Turning the bezel of a dial gauge sets its zero, and this part then locks it by hand. Distances run from the outer face of the clamp tab, inward.

- The tab is 1 mm thick, with a 3.4 mm hole, and is pressed against the bezel's rim.
- A 1.75 mm gap follows, then the aluminium case with an M3 x 0.5 thread through its 7 mm wall. The gear movement lies behind that wall, and nothing may reach it.
- The axis is 13 mm above the table on which the gauge lies.
- It is loosened and tightened by finger and thumb, without tools, whenever zero is set.
- It may stand up to 6 mm outside the tab.
- One is fitted to each gauge, 3,000 a year.

Finger force has to clamp a stiff tab, so the head is made large for so small a thread. It is 9.3 mm in diameter and 3 mm high, with 32 straight vees and a 0.6 mm dome for the fingertip. Its flat underside bears on the tab well outside the 3.4 mm hole.

The screw is turned in one piece from straight-knurled brass rod and nickelled, with the thread masked.

The M3 shank is 8 mm long. After the tab and the gap, 5.25 mm lies in the aluminium, about 1.75 diameters, which suits a soft thread used often. The end stays 1.75 mm short of the wall's inner face. A cone at the tip helps the user start the thread by feel.

The part in FreeCAD (millimetres):

```python
"""Lock screw. The head's underside, on the tab's outer face, is z = 0; inward is -z."""

from math import asin, cos, pi, radians, sin

import FreeCAD as App
import Part
from FreeCAD import Vector

EDGE = 0.2
KNURL_SHARE = 0.3
OVER = 0.1  # a turned outline runs out beyond the crests of knurled stock
M3 = 3
LOCK_D = 9.3
LOCK_H = 3
LOCK_CROWN = 0.6
LOCK_TEETH = 32
LOCK_L, LOCK_PITCH = 8, 0.5


def polar(r, angle):
    return r * cos(radians(angle)), r * sin(radians(angle))


def turned(*corners):
    """A body of revolution about z, from the (diameter, z) corners of its section."""
    points = [Vector(d / 2, 0, z) for d, z in corners]
    section = Part.Face(Part.makePolygon(points + points[:1]))
    return section.revolve(Vector(0, 0, 0), Vector(0, 0, 1), 360)


def crown(d, height, z):
    """A domed end, standing on z."""
    r = ((d / 2) ** 2 + height ** 2) / (2 * height)
    half = asin(d / 2 / r) / 2
    top, rim = Vector(0, 0, z + height), Vector(d / 2, 0, z)
    middle = Vector(r * sin(half), 0, z + height - r * (1 - cos(half)))
    arc = Part.Arc(top, middle, rim).toShape()
    sides = Part.makePolygon([rim, Vector(0, 0, z), top])
    section = Part.Face(Part.Wire([arc] + sides.Edges))
    return section.revolve(Vector(0, 0, 0), Vector(0, 0, 1), 360)


def knurl_corners(d, teeth):
    """The outline of a straight knurl: square vees between flat lands."""
    step = 360 / teeth
    root = d / 2 - KNURL_SHARE * pi * d / teeth
    return [polar(r, (k + side * KNURL_SHARE) * step) for k in range(teeth) for r, side in ((d / 2, -1), (root, 0), (d / 2, 1))]


def knurl(d, teeth, height):
    """A length of straight-knurled stock."""
    points = [Vector(x, y, 0) for x, y in knurl_corners(d, teeth)]
    return Part.Face(Part.makePolygon(points + points[:1])).extrude(Vector(0, 0, height))


def relief(d, pitch):
    """A diameter just below a thread's root, here that of the cone's small end."""
    return round(d - 1.4 * pitch, 1)


tip, rim = relief(M3, LOCK_PITCH), LOCK_D + OVER
screw = turned((0, -LOCK_L), (tip, -LOCK_L), (M3, (M3 - tip) / 2 - LOCK_L), (M3, 0), (LOCK_D - 2 * EDGE, 0), (rim, EDGE + OVER / 2), (rim, LOCK_H), (0, LOCK_H))
screw = screw.fuse(crown(rim, LOCK_CROWN, LOCK_H)).removeSplitter()
screw = screw.common(knurl(LOCK_D, LOCK_TEETH, 2 * LOCK_L).translated(Vector(0, 0, -LOCK_L)))

result = screw
Part.show(result)
```
